This plate is the floor of a small quadcopter and carries everything else. Datum: centre of the control board, x to the left, y to the tail, in mm.

- Motors at (±70, ±52.5): M2 screws on a 12 circle, on spares 9; the shaft's end needs a hole.
- M3 standoffs, 5 across, at (±6.25, −31.5), (±13.5, 19.5) and (±9, 60).
- Boards on M2 squares of 25.5 and 20, centred at (0, 0) and (0, 38.5); at (0, 0) the 25.5 square also turned by 45°.
- A capacitor, 8 across, lies crosswise at y −25. A cable tie 1.8 wide holds it, through holes at (0, −29.4) and (0, −18), the front one of the turned square.
- Two upright camera plates, 2.5 thick, inner faces at x = ±10. Their tabs enter from above at y −50 to −45.5, without lengthways play, and they hook over an edge at y −57.

A landing pushes one arm up with 70 N, 12.5 outside its motor's axis. At twice that it mustn't bend for good. Keep it light. We can't cut fibre laminates. 100 a year.

The arm decides the plate. The load acts 77 mm outside the root, where the arm is 12.1 mm wide. At 4 mm thick that gives 70 x 77 / (12.1 x 4² / 6) = 167 MPa. Aluminium 7075-T6 yields at about 500, a factor of 3.0. At 3 mm the factor is 1.7, and 6061 at 4 mm gives 1.6; both miss two.

The bending moment falls outward, so the arm tapers to 9.4 mm before it widens to 16.4 mm for the motor. Windows in the body save mass.

One routing set-up from sheet makes it all. The motor holes are slots 2.2 mm wide that run from the 9 to the 12 mm circle, so either motor fits.

The tab slots are 0.1 mm wider than the camera plate at each face, but only 0.03 mm longer at each end, which stops the cage rocking. Reliefs of 1.5 mm in their corners let the square tabs seat.

CAD program (build123d, mm):

```python
"""Base plate."""

from math import atan2, cos, degrees, hypot, radians, sin, sqrt
from build123d import *

TRACK, WHEELBASE = 140, 105  # between the motors, sideways and lengthways
ARM_L = hypot(TRACK, WHEELBASE) / 2
ARM_ANGLE = degrees(atan2(WHEELBASE, TRACK))
BASE_T = 4
CAGE_T = 2.5
STANDOFF_D = 5
FRONT_POST, MIDDLE_POST, REAR_POST = (6.25, -31.5), (13.5, 19.5), (9, 60)
M2_HOLE, M3_HOLE = 2.2, 3.2
EDGE_BREAK = 0.4
WINDOW_R = 1.2
RELIEF_D, RELIEF_IN = 1.5, 0.35  # drilled in the square corners of the tab joints
TAB_PLAY, TAB_END_PLAY = 0.1, 0.03  # at each side of a tab, and at each end, where it is a push fit once anodised
NOSE_Y, NOSE_X, TAIL_Y, TAIL_X = -61, 14.7, 66, 12.5
EAR_ROOT_X, EAR_X, LOBE_X = 17, 22, 16
ARM_ROOT, ARM_NECK = (15, 6.3), (72, 4.6)  # distance from the centre, half width
HEAD_HALF, HEAD_FROM, HEAD_TO, HEAD_TIP = 8.2, -6, 6.5, 17.5  # motor seat, from the motor's axis
MOTOR_PCD, SLOT_PCD, SHAFT_HOLE = 12, 9, 4.5  # four M2, slotted from 9 to 12
TIP_WINDOW = [(7, 0), (10.3, -3.4), (14.5, 0), (10.3, 3.4)]
STACK, SMALL_STACK = 25.5, 20  # square M2 board patterns
BAY_Y = 38.5  # centre of the transmitter's bay
NOSE_WINDOW = [(0, -44), (-7.5, -52), (-4, -56), (4, -56), (7.5, -52)]
BASE_WINDOWS = [  # the left ones
    [(7.5, -47.5), (9.5, -42), (9.5, -37), (1.5, -34), (1.5, -40.5)],
    [(2.5, -27.5), (10.5, -27.5), (10.5, -19.5)],
    [(2.5, -23), (8.5, -16.5), (6.5, -11), (2.5, -5.5)],
    [(6.5, 0), (12, -3.5), (15.5, 0), (12, 3.5)],
    [(1.5, 5), (9.5, 15), (9.5, 25)],
    [(1.5, 20.5), (7, 27), (1.5, 33.5)],
    [(1.5, 38), (7.3, 31.5), (7.3, 54), (1.5, 59)],
]
CAGE_W = 20  # between the plates: a 20 mm camera
HOOK_Y = -57
FOOT_TAB = (-50, -45.5)
ROTORS = {  # the arm's direction, the first blade's, +1 anticlockwise from above
    "front left": (-ARM_ANGLE, 80, 1), "front right": (180 + ARM_ANGLE, 32, -1),
    "rear right": (180 - ARM_ANGLE, 88, 1), "rear left": (ARM_ANGLE, 113, -1)}
CAP_D = 8
CAP_Y = FRONT_POST[1] + (STANDOFF_D + CAP_D) / 2
TIE_Y = (CAP_Y - CAP_D / 2 - 0.4, -STACK / sqrt(2))


def outline(corners, radius=0):
    """A polygon with rounded corners: (x, y), or (x, y, a radius of its own)."""
    with BuildSketch() as shape:
        Polygon(*[c[:2] for c in corners], align=None)
        for x, y, *own in corners:
            if r := own[0] if own else radius:
                fillet(shape.vertices().sort_by_distance((x, y, 0))[0], r)
    return shape.sketch


def flipped(corners):
    return [(-x, *rest) for x, *rest in corners]


def symmetric(half):
    return half + flipped([c for c in half if c[0]])[::-1]


def turned(x, y, angle):
    a = radians(angle)
    return x * cos(a) - y * sin(a), x * sin(a) + y * cos(a)


def square(pitch, y=0):
    return [(i * pitch / 2, y + j * pitch / 2) for i in (1, -1) for j in (-1, 1)]


POSTS = [(side * x, y) for x, y in (FRONT_POST, MIDDLE_POST, REAR_POST) for side in (1, -1)]
SLOT_X = (CAGE_W / 2 - TAB_PLAY, CAGE_W / 2 + CAGE_T + TAB_PLAY)


def tab_slots(tab):
    """The two slots that take a tab of the camera plates."""
    (x0, x1), y0, y1 = SLOT_X, tab[0] - TAB_END_PLAY, tab[1] + TAB_END_PLAY
    left = [(x0, y0), (x1, y0), (x1, y1), (x0, y1)]
    return [left, flipped(left)]


def slot_reliefs(tab, notch_y):
    xs = (SLOT_X[0] + RELIEF_IN, SLOT_X[1] - RELIEF_IN)
    ys = (tab[0] - TAB_END_PLAY + RELIEF_IN, tab[1] + TAB_END_PLAY - RELIEF_IN, notch_y + TAB_PLAY - RELIEF_IN)
    return [(side * x, y) for side in (1, -1) for x in xs for y in ys]


def notch(y, mouth_in, mouth_out):
    return [(SLOT_X[0], mouth_in, 0.5), (SLOT_X[0], y + TAB_PLAY, 0), (SLOT_X[1], y + TAB_PLAY, 0), (SLOT_X[1], mouth_out, 0.5)]


def arm_root(x, angle, side):
    """Where an arm's tapered edge crosses the line x."""
    (x0, y0), (x1, y1) = (turned(r, side * n, angle) for r, n in (ARM_ROOT, ARM_NECK))
    return x, y0 + (y1 - y0) * (x - x0) / (x1 - x0)


def arm_corners(angle):
    edge = [(*ARM_NECK, 20), (ARM_L + HEAD_FROM, HEAD_HALF, 4), (ARM_L + HEAD_TO, HEAD_HALF, 3)]
    corners = [(r, -n, k) for r, n, k in edge] + [(ARM_L + HEAD_TIP, 0, 2)] + edge[::-1]
    return [(*turned(r, n, angle), k) for r, n, k in corners]


def base_outline():
    lobe_y = BAY_Y + STACK / 2
    return outline(symmetric([
        (3.5, NOSE_Y, 3), *notch(HOOK_Y, NOSE_Y + 1.5, NOSE_Y + 1.5), (NOSE_X, NOSE_Y + 1.5, 1),
        (*arm_root(NOSE_X, -ARM_ANGLE, -1), 2), *arm_corners(-ARM_ANGLE), (*arm_root(EAR_ROOT_X, -ARM_ANGLE, 1), 1.5),
        (EAR_X, 0, 3),
        (*arm_root(EAR_ROOT_X, ARM_ANGLE, -1), 1.5), *arm_corners(ARM_ANGLE), (*arm_root(LOBE_X + 0.5, ARM_ANGLE, 1), 2),
        (LOBE_X, lobe_y - STACK + 1.5, 2), (TAIL_X, lobe_y - STACK + 5, 2), (TAIL_X, lobe_y - 4.5, 2), (LOBE_X + 0.5, lobe_y, 1.5),
        (TAIL_X, REAR_POST[1] + 2.5, 3), (3, TAIL_Y, 3)]))


def base_windows():
    return [outline(w, WINDOW_R) for w in [NOSE_WINDOW, *BASE_WINDOWS, *map(flipped, BASE_WINDOWS)]]


def motor_slots():
    with BuildSketch() as slots:
        with PolarLocations((MOTOR_PCD + SLOT_PCD) / 4, 4, 45):
            SlotCenterToCenter((MOTOR_PCD - SLOT_PCD) / 2, M2_HOLE)
    return slots.sketch


SEATS = [Rot(0, 0, arm) * Pos(ARM_L, 0) for arm, _, _ in ROTORS.values()]
BASE_M2_HOLES = [*square(STACK), *square(SMALL_STACK), *square(STACK, BAY_Y), *square(SMALL_STACK, BAY_Y),
                 *[turned(x, y, 45) for x, y in square(STACK)], (0, TIE_Y[0])]

with BuildPart() as plate:
    extrude(base_outline(), BASE_T)
    chamfer(plate.faces().sort_by(Axis.Z)[-1].edges(), EDGE_BREAK)
    with BuildSketch():
        add(base_windows())
        add([outline(slot) for slot in tab_slots(FOOT_TAB)])
        with Locations(slot_reliefs(FOOT_TAB, HOOK_Y)):
            Circle(RELIEF_D / 2)
        with Locations(SEATS):
            Circle(SHAFT_HOLE / 2)
            add(motor_slots())
            add(outline(TIP_WINDOW, WINDOW_R))
        with Locations(BASE_M2_HOLES):
            Circle(M2_HOLE / 2)
        with Locations(POSTS):
            Circle(M3_HOLE / 2)
    extrude(amount=BASE_T, mode=Mode.SUBTRACT)

result = plate.part
```
